An operator watches the melt through a small slanted port on a vacuum furnace's lid, and this part holds the port's quartz pane, 36 x 4 mm, with a PTFE cushion of 36 x 28 x 1 mm on top. The pane lies on the end face of a stainless tube of 26 mm bore, over a 29 x 2 mm O-ring in a groove 1.5 mm deep; from that face an M40 x 1.5 outside thread runs 28 mm down to a neck 45 mm wide, a clamp ring 66 mm wide begins 32 mm down, and a feed hopper comes within 42 mm of the port's axis 16 mm above the face. Air holds the pane down in vacuum, but argon may press it up with 0.3 bar over a 34 mm circle; build 40 a year, to be unscrewed by hand for cleaning.

A screwed cap that grips the pane all round suits a part that comes off by hand. Argon lifts the pane with only 0.03 × π/4 × 34² = 27 N, and squeezing the O-ring by 0.5 mm takes some 100 to 300 N. Both are little for an M40 thread, so evenness matters more than strength. I turn the cap from 304 bar, 46 mm across and 43 mm long, which leaves 3 mm of wall over the thread. A smooth outside would slip in the hand, so a straight knurl of 1 mm pitch, 0.4 mm deep, runs round the upper 20 mm. It leaves 2.35 mm of wall over the relief behind the thread, and is cut before the cap is bored, while the bar still backs the wall. Stainless steel can also seize on the stainless tube, so the thread, which lies outside the seal, gets anti-seize paste at the first fitting and afresh at each cleaning.

A lip 2 mm thick bears on the cushion. Its 28 mm opening is wider than the tube's bore, so it takes nothing from a straight look, and at the bore's edge it clips only looks that slant by more than some 10 degrees. Above it the cap opens to 39 mm, because a 28 mm bore carried on to the top would cut off slanting looks.

Under the lip a recess of 36.5 mm, 3 mm deep, centres the pane. Pane and cushion stand 5 mm high, so the cap's shoulder stays 2 mm off the tube, its foot 1 mm off the neck, and the thread always tightens on the cushion. A relief behind the thread lets it run out cleanly.

CAD program (FreeCAD, mm):

```python
"""Sight cap. Its top is z = 0; the tube's end face lies at z = -16."""

import FreeCAD as App
import Part
from FreeCAD import Vector

KF_GAP = 4
CUSHION_T = 1
SIGHT_STUB = 45
SIGHT_TOP = 103
SIGHT_CAP_D = 46
SIGHT_CAP_H = 43
SIGHT_BODY = 38
SIGHT_VIEW = 28
SIGHT_THREAD = (40, 1.5)
SIGHT_PANE = (36, 4)
SIGHT_KNURL = (144, 0.4, 20)  # grooves, their depth and length


def boss(d, z0, z1):
    return Part.makeCylinder(d / 2, z1 - z0, Vector(0, 0, z0))


def disc(d, z0, z1, edge=0.5):
    """A turned round with both outer edges chamfered."""
    body = boss(d, z0, z1)
    return body.makeChamfer(edge, [e for e in body.Edges if isinstance(e.Curve, Part.Circle)])


def knurl(d, z0, z1, count, depth):
    """The V grooves of a straight knurl, to be cut from a round."""
    r, over = d / 2, 0.05
    section = [(r - depth, 0, z0), (r + over, -depth - over, z0), (r + over, depth + over, z0)]
    grooves = []
    for i in range(count):
        turn = App.Rotation(Vector(0, 0, 1), 360 * (i + 0.5) / count)
        corners = [turn.multVec(Vector(*p)) for p in section]
        grooves.append(Part.Face(Part.makePolygon(corners + corners[:1])).extrude(Vector(0, 0, z1 - z0)))
    return Part.makeCompound(grooves)


(d, pitch), lip = SIGHT_THREAD, SIGHT_STUB + KF_GAP + SIGHT_BODY + SIGHT_PANE[1] + CUSHION_T - SIGHT_TOP
holes = [
    boss(SIGHT_VIEW, -SIGHT_CAP_H, 0),
    boss(d, -SIGHT_CAP_H, lip - 3),  # thread, fitted with anti-seize paste
    boss(d + 0.5, lip - 3 - 2 * pitch, lip - 3),  # thread relief
    boss(SIGHT_PANE[0] + 0.5, lip - 3, lip),
    boss(39, lip + 2, 0),
]

result = disc(SIGHT_CAP_D, -SIGHT_CAP_H, 0, 1)
for hole in holes:
    result = result.cut(hole)
count, depth, length = SIGHT_KNURL
result = result.cut(knurl(SIGHT_CAP_D, -length, 0, count, depth))
result = result.removeSplitter()
Part.show(result)
```
